Drive parts bolt to the 6 mm side walls of hollow bridge beams, 200 x 400 mm, and nobody can reach a nut inside. Design what goes behind the wall to take their bolts. All positions are from the axis of the 40 mm drive shaft that passes through.

Three patterns occur, the first two of them together at one place: a bearing unit with four M14 on a 102 mm square; a bracket with four M10, 224 mm apart along the beam and 140 mm apart in height; and a gearbox's torque support with two M12, 115 mm to each side. The bearing carries up to 6.6 kN of belt pull, and each torque bolt 1.4 kN. The shaft lies 105 mm above the beam's underside and 140 mm from the beam's end. One product has six such places, one of them a spare, so 72 a year.

The wall's 6 mm gives an M14 bolt only three turns of thread, so the bolts need a thicker plate behind it. A 20 mm S235 plate gives 1.4 diameters of thread for M14, 1.7 for M12 and 2 for M10.

All three patterns fit on one plate without meeting, so one drawing serves all six places and none can be mixed up. The M12 holes set the length and the M10 holes the height: 260 x 170 mm leaves 15 mm from the centres of each to the edge. Half of 260 is 130 mm, so the plate stops 10 mm short of the beam's end. Half of 170 is 85 mm, so the plate stays 20 mm above the beam's underside and clears the floor of the tube.

The centre hole is 70 mm, well clear of the 40 mm shaft. The outline is laser-cut with 10 mm corners, the small holes are drilled in a jig and tapped, and the plate is welded in through the beam's open end.

CAD program (CadQuery, mm):

```python
"""Doubler."""

import cadquery as cq

DOUBLER = (260, 170, 20)  # tapped plates inside the beams' ends
SHAFT_HOLE = 70
FLANGE_BEARING_UNIT_E = 102  # bolt spacing
BOLT_SQUARE = FLANGE_BEARING_UNIT_E  # UCF208 flanged bearing
LANTERN_BOLTS = (224, 140)
TORQUE_REACH = 115


def corners(w, h, x=0, y=0):
    return [(x + a * w / 2, y + b * h / 2) for a in (-1, 1) for b in (-1, 1)]


TORQUE_EYES = [(-TORQUE_REACH, 0), (TORQUE_REACH, 0)]

plate = (
    cq.Workplane("XY")
    .box(*DOUBLER, centered=(True, True, False))
    .edges("|Z")
    .fillet(10)
    .faces(">Z")
    .workplane(origin=(0, 0, 0))
    .hole(SHAFT_HOLE)
    .pushPoints(corners(BOLT_SQUARE, BOLT_SQUARE))
    .hole(14)
    .pushPoints(corners(*LANTERN_BOLTS))
    .hole(10)
    .pushPoints(TORQUE_EYES)
    .hole(12)
)

result = plate
```
